This part closes the underside of a drinks fridge's insulated cabinet and holds liquid foam until it sets. From the middle of its front edge at the underside, the side skins' inner faces lie at x = ±307.1 mm and the back panel's at y = 559.2. The door's 9 mm magnet strip lands on its front, centred at z = 28, and a plastic trim starts at z = 32.

The machine base is screwed on from below at x = ±289, y = 140, 330 and 505. A front cover is screwed on at x = -230, 0 and 230, z = 10; the back panel at x = ±150, z = 11. M6 hinge bolts pass at (288, 30) and (288, 100). Steel plates fixed inside the pan take the threads: a round one, 18 mm wide and 1.5 mm thick, behind each base and cover screw, and one of 96 x 24 x 6 mm for the two hinge bolts. A 70 x 50 mm grommet with 12 mm corners passes at (107, 494). Two pipes, 2 and 6.35 mm thick, leave side by side at (235, 537 to 541). The foam is poured in through this face. 3,000 a year.

The magnets call for steel. Once set, the foam will support the sheet, and the plates inside hold the screws that carry load, so 0.4 mm galvanised steel is enough. While the foam rises it pushes outward, so a foaming jig must back the sheet, or it bulges. At 3,000 a year I laser cut it and fold it into a tray, without a press tool.

The front wall is 32 mm high, up to the trim, which puts steel behind all but the last half millimetre of the magnet strip. The other three walls are 20 mm high: the side skins bond to two of them, and the back panel is screwed to the third.

Screws that cut their own thread get 3.2 mm pilot holes; the hinge bolts get 6.6 mm clearance. The back panel's screws bite only in the sheet, which will do, as they are needed only until the foam has set. A 25 mm hole at (0, 400) lets the foam in and is taped over afterwards. The pipes leave through a 12 mm wide notch that is open to the rear, so they can be laid in from behind and needn't be threaded through a hole. It is taped for foaming.

CAD program (FreeCAD, mm):

```python
"""Floor pan."""

import math

import FreeCAD as App
import Part
from FreeCAD import Vector

W, D = 615, 560
SKIN_T = 0.4
LAP = 20
PAN_Z = 320
FLOOR_Z = 359
BREAKER_FACE = 7
SILL_Z = FLOOR_Z - BREAKER_FACE
FILL_AT, FILL_D = (0, 400), 25  # the foam's filling hole in the floor pan, taped over afterwards
PILOT = 3.2
M6_CLEAR = 6.6
CASTOR_YS = (70, 505)
HINGE_BOLTS = 70
GROMMET = (70, 50)
RISER_X = 235
RISER_Y = 541
SIDES = (-1, 1)

GROMMET_AT = (107, 494)
BACK_SCREWS = [(s * 150, 11) for s in SIDES]
BASE_SCREWS = [(s * 289, y) for s in SIDES for y in (140, 330, CASTOR_YS[1])]
SILL_SCREWS = [(x, 10) for x in (-230, 0, 230)]
LOW_BOLTS = [(288, 65 + s * HINGE_BOLTS / 2) for s in SIDES]

X, Y, Z = Vector(1, 0, 0), Vector(0, 1, 0), Vector(0, 0, 1)


def fold(across, along, left, right, left_h, right_h, t, start, end):
    """A bent channel, inside radius t, from start to end along its length."""

    def at(u, h):
        return across * u + along * start + Z * h

    def line(a, b):
        return Part.LineSegment(at(*a), at(*b)).toShape()

    def bend(a, b, centre_u, side, r):
        k = r * math.sqrt(0.5)
        return Part.Arc(at(*a), at(centre_u + side * k, 2 * t - k), at(*b)).toShape()

    l, r = left + 2 * t, right - 2 * t  # the bends' centres
    edges = [
        line((left, left_h), (left, 2 * t)),
        bend((left, 2 * t), (l, 0), l, -1, 2 * t),
        line((l, 0), (r, 0)),
        bend((r, 0), (right, 2 * t), r, 1, 2 * t),
        line((right, 2 * t), (right, right_h)),
        line((right, right_h), (right - t, right_h)),
        line((right - t, right_h), (right - t, 2 * t)),
        bend((right - t, 2 * t), (r, t), r, 1, t),
        line((r, t), (l, t)),
        bend((l, t), (left + t, 2 * t), l, -1, t),
        line((left + t, 2 * t), (left + t, left_h)),
        line((left + t, left_h), (left, left_h)),
    ]
    return Part.Face(Part.Wire(edges)).extrude(along * (end - start))


def holes(places, d, axis, reach=7):
    """The cutters for a hole at each place, along the axis."""
    return [Part.makeCylinder(d / 2, 2 * reach, p - axis * reach, axis) for p in places]


half, back = W / 2 - SKIN_T, D - 2 * SKIN_T

pan = fold(Y, X, 0, back, SILL_Z - PAN_Z, LAP, SKIN_T, 2 * SKIN_T - half, half - 2 * SKIN_T)
pan = pan.fuse(fold(X, Y, -half, half, LAP, LAP, SKIN_T, 2 * SKIN_T, back - 2 * SKIN_T))
pan = pan.removeSplitter()

cutters = (
    holes([Vector(x, back, z) for x, z in BACK_SCREWS], PILOT, Y)
    + holes([Vector(x, y, 0) for x, y in BASE_SCREWS], PILOT, Z)
    + holes([Vector(x, 0, z) for x, z in SILL_SCREWS], PILOT, Y)
    + holes([Vector(x, y, 0) for x, y in LOW_BOLTS], M6_CLEAR, Z)
    + holes([Vector(*FILL_AT, 0)], FILL_D, Z)
)
pan = pan.cut(cutters)

# the lines leave the wall here; taped for foaming
riser_slot = Part.makeBox(12, D - RISER_Y + 9, LAP + 2, Vector(RISER_X - 6, RISER_Y - 9, -1))
pan = pan.cut(riser_slot)

# the opening for the pipe grommet
floor_opening = Part.makeBox(
    *GROMMET, 10, Vector(GROMMET_AT[0] - GROMMET[0] / 2, GROMMET_AT[1] - GROMMET[1] / 2, -5)
)
uprights = [e for e in floor_opening.Edges if abs(e.tangentAt(e.FirstParameter).z) > 0.99]
floor_opening = floor_opening.makeFillet(12, uprights)
pan = pan.cut(floor_opening)

result = pan
Part.show(result)
```
